This is the wall at the front end of a serving robot's tray bays. Cables and two speakers hide behind it. Heights are from the bay floor, widths from the centre line.
- Side frames of 1.2 mm steel end at ±215 in the wall's plane. The sloping ceiling begins at 700.
- The 1.5 mm floor has two slots, 20.4 × 1.6, centred at ±160.
- Two shelves, tops at 290 and 580, fix to it at ±60 and ±170, 9 below each top, through 4.2 mm holes. Each shelf puts up to 80 N on it.
- A removable outer skin has M4 nuts at ±197, heights 95, 385 and 645. Its screws are driven from the bay.
- Speakers centred at ±110, height 645, with M3 threads 29 either side and 44 mm cones.
- Food splashes, wiping; no sharp edges toward hands.
- 300 a year.

Everything that meets this wall lies in one plane, so it stays a flat sheet: 1.2 mm DC01, 430 wide and 698 high, laser cut with every hole in one go and with no bends. The side frames stiffen its edges once it is welded to them from the hidden side, and powder coat makes it wipeable.

Two tenons, 20 wide and 1.5 deep, drop into the floor's slots. They place the wall before welding and end level with the floor's underside. The shelf holes are 4.2 mm, matched to the shelves, so the rivets set shelf height without a gauge. Four rivets share 80 N, about 20 N each, which 1.2 mm sheet carries easily.

The skin's screw holes are 5 mm for M4, because welding moves things. The speaker holes are 3.4 mm. Each speaker sounds through 35 holes of 3 mm at 6 mm pitch, small enough to keep fingers off the cone. They don't keep splashes off it: all 70 holes are open to the bay, and nobody can wipe a cone through them. So a water-repellent acoustic mesh, 50 wide and 40 high, is bonded behind each grille after coating and before the speaker is screwed on. The holes cover 39 × 27, which leaves a rim of 5.5 at the sides and 6.5 above and below for the adhesive; the mesh over the holes stays free of it. The mesh ends 2.3 short of the speaker's screw holes.

CAD program (FreeCAD, mm):

```python
"""Front liner. Front wall of the bays, with the speakers' grilles; the cable duct lies behind it."""

import FreeCAD as App
import Part
from FreeCAD import Vector

HALF_W = 235
FLOOR_Z = 305
BAY_PITCH = 290
SHELF_Z = (FLOOR_Z + BAY_PITCH, FLOOR_Z + 2 * BAY_PITCH)
THIN = 1.2
SHEET = 1.5
CLEAR = {3: 3.4, 4: 4.5, 5: 5.5, 6: 6.6, 8: 9}  # screw holes, ISO 273
WIDE = {4: 5, 5: 6, 6: 7}  # screw holes that meet a weldment
REVEAL = 20
LINER_TENON = 20
LINER_TENON_X = 160
RIVET_HOLE = 4.2
RIVET_X = (60, 170)
RIVET_DOWN = 9
SKIN_SCREW_X = 197
SKIN_SCREW_Z = (400, 690, 950)
LINER_TOP = 1003
SPEAKER_AT = (110, 950)
SPEAKER_SCREW = 29
GRILLE = (7, 5, 6, 3)  # a water-repellent mesh, 50 x 40, is bonded behind each grille after coating; it is not drawn
REVEAL_X = HALF_W - REVEAL
SIDES = (1, -1)  # the robot's left, then its right


def pair(x, y):
    return [(s * x, y) for s in SIDES]


def about(centre, points):
    return [(centre[0] + x, centre[1] + y) for x, y in points]


SKIN_SCREWS = [p for z in SKIN_SCREW_Z for p in pair(SKIN_SCREW_X, z)]
SPEAKER_SCREWS = [p for centre in pair(*SPEAKER_AT) for p in about(centre, pair(SPEAKER_SCREW, 0))]
SHELF_RIVETS = [p for x in RIVET_X for p in pair(x, -RIVET_DOWN)]
RIVETS = [p for z in SHELF_Z for p in about((0, z), SHELF_RIVETS)]


def holes(points, d):
    """Cutters for round holes through the liner."""
    return [Part.makeCylinder(d / 2, THIN, Vector(x, 0, z), Vector(0, -1, 0)) for x, z in points]


def liner_tenons(y):
    """Two tenons at the foot of the liner, for the slots in the cabinet's floor."""
    return [
        Part.makeBox(LINER_TENON, THIN, SHEET, Vector(x - LINER_TENON / 2, y - THIN / 2, -SHEET))
        for x, y in pair(LINER_TENON_X, y)
    ]


columns, rows, pitch, d = GRILLE
grid = [
    ((i - (columns - 1) / 2) * pitch, (j - (rows - 1) / 2) * pitch)
    for i in range(columns)
    for j in range(rows)
]
grilles = [p for centre in pair(*SPEAKER_AT) for p in about(centre, grid)]

liner = Part.makeBox(2 * REVEAL_X, THIN, LINER_TOP - FLOOR_Z, Vector(-REVEAL_X, -THIN, 0))
liner = liner.multiFuse(liner_tenons(-THIN / 2)).removeSplitter()

cutters = holes(about((0, -FLOOR_Z), SKIN_SCREWS), WIDE[4])
cutters += holes(about((0, -FLOOR_Z), SPEAKER_SCREWS), CLEAR[3])
cutters += holes(about((0, -FLOOR_Z), RIVETS), RIVET_HOLE)
cutters += holes(about((0, -FLOOR_Z), grilles), d)
liner = liner.cut(cutters)

result = liner
Part.show(result)
```
